- Joins a spherical bearing's ball to two foot brackets at the tail of a fatigue test actuator. The load reverses constantly, so no play is allowed anywhere.
- Positions run from the pin's mid-length, the same to both sides.
- Ball: bore 40.00 mm, reaching 20 mm each way.
- Brackets: bores of 39.98 mm, from 20 mm to a blind floor at 52 mm. Each floor is 6 mm thick, with an 11 mm hole on the axis for an M10 x 25 screw from outside. That screw must pull the bracket against the ball.
- The brackets are fitted at 150 °C, the pin being cold.
- Load across the pin: 35 kN either way in service, 67 kN in a pressure surge, shared by both brackets.
- Indoors, with some oil mist.
- 60 a year.

No play means the pin must be tight in all three bores. I grind it to 40.02 mm over its whole length, which gives 0.02 mm of grip in the ball and 0.04 mm in each bracket. A bracket warmed by 130 °C opens by 40 x 130 x 0.0000115 = 0.06 mm, so it still slides on.

The length is 102 mm. That leaves 1 mm before each blind floor, so the screw pulls the bracket against the ball and not against the pin's end. Each end is tapped M10, 22 mm deep. The drilling stops 21 mm from the middle, just outside the shear plane at 20 mm, so the full section carries the load: 33,500 N / 1,257 mm² = 27 MPa.

I turn it from 42CrMo4, then harden and grind it, so that pressing and reversing loads do not mark the surface. A 1.5 mm chamfer at each end leads it in.

CAD program (CadQuery, mm):

```python
"""Swivel pin."""

import math
import cadquery as cq

PIN_D, PIN_L, PIN_LEAD = 40, 102, 1.5
PIN_OVER = 0.02
POINT = 0.5 / math.tan(math.radians(59))
TAP_D, TAP_DEPTH = 10, 22  # M10 x 1.5
DRILL_D, DRILL_DEPTH = 8.5, 27  # ends in a 118 degree point


def cutter():
    """What one hole takes away, from z = 0 down."""
    return (
        cq.Workplane("XZ")
        .polyline([
            (0, 0),
            (TAP_D / 2, 0),
            (TAP_D / 2, -TAP_DEPTH),
            (DRILL_D / 2, -TAP_DEPTH),
            (DRILL_D / 2, -DRILL_DEPTH),
            (0, -DRILL_DEPTH - POINT * DRILL_D),
        ])
        .close()
        .revolve(360, (0, 0), (0, 1))
    )


hole = cutter().translate((0, 0, PIN_L / 2))

pin = (
    cq.Workplane("XY")
    .cylinder(PIN_L, (PIN_D + PIN_OVER) / 2)
    .faces("<Z or >Z")
    .edges()
    .chamfer(PIN_LEAD)
    .cut(hole)
    .cut(hole.mirror("XY"))
)

result = pin
```
